A drone's power board carries up to 25.2 V and 240 A, and it stands only 4 mm above an aluminium plate. Soldered lead ends stick out of its underside. If the board flexes or a strand comes loose, nothing may touch the metal. Please design the insulation that lies on the plate.

From the board's middle: the board is 72 mm (x) by 56 mm (y). It stands on four round spacers of 6 mm diameter at (±30, −22) and (±14, 4), which must rest on the plate itself. Two posts, also 6 mm across, stand at (±42, 8). The insulation has to stay put under vibration before and after the board is fitted, and it must not feed a fire. 600 a year.

A flat sheet is enough, because nothing presses on it. I use polycarbonate film of flame class V0, 0.5 mm thick: it insulates far beyond 25.2 V, resists a sharp solder end, and takes little of the 4 mm gap. An adhesive back holds it on the plate.

It is 76 × 60 mm, 2 mm larger than the board on every side, so a stray strand at the edge still lands on film. The posts leave 78 mm between them, which gives 1 mm a side. The corners have a 3 mm radius, so that they don't lift.

Four holes of 6.5 mm let the 6 mm spacers stand on metal; on film they would settle and loosen the screws. Outline and holes are cut in one stroke of a steel-rule die, a cheap tool.

The model, in OpenSCAD:

```openscad
// Board shield. Lies under the power board's lead ends; the board's spacers stand in its holes

$fn = 96;

SIDES = [-1, 1];
HEAD_ROOM = 6.5; // hole round a 6 mm spacer
POWER_BOARD = [72, 56];
POWER_BOARD_R = 3;
POWER_BOARD_HOLES = [for (s = SIDES, p = [[30, -22], [14, 4]]) [s * p[0], p[1]]];
SHIELD_MARGIN = 2;
SHIELD_T = 0.5; // insulating sheet between the power board and the bottom plate

module rounded_rectangle(size, r) {
    offset(r = r)
        square([size[0] - 2 * r, size[1] - 2 * r], center = true);
}

module shield() {
    linear_extrude(height = SHIELD_T)
        difference() {
            rounded_rectangle([for (size = POWER_BOARD) size + 2 * SHIELD_MARGIN], POWER_BOARD_R);
            for (p = POWER_BOARD_HOLES)
                translate(p)
                    circle(r = HEAD_ROOM / 2);
        }
}

shield();
```
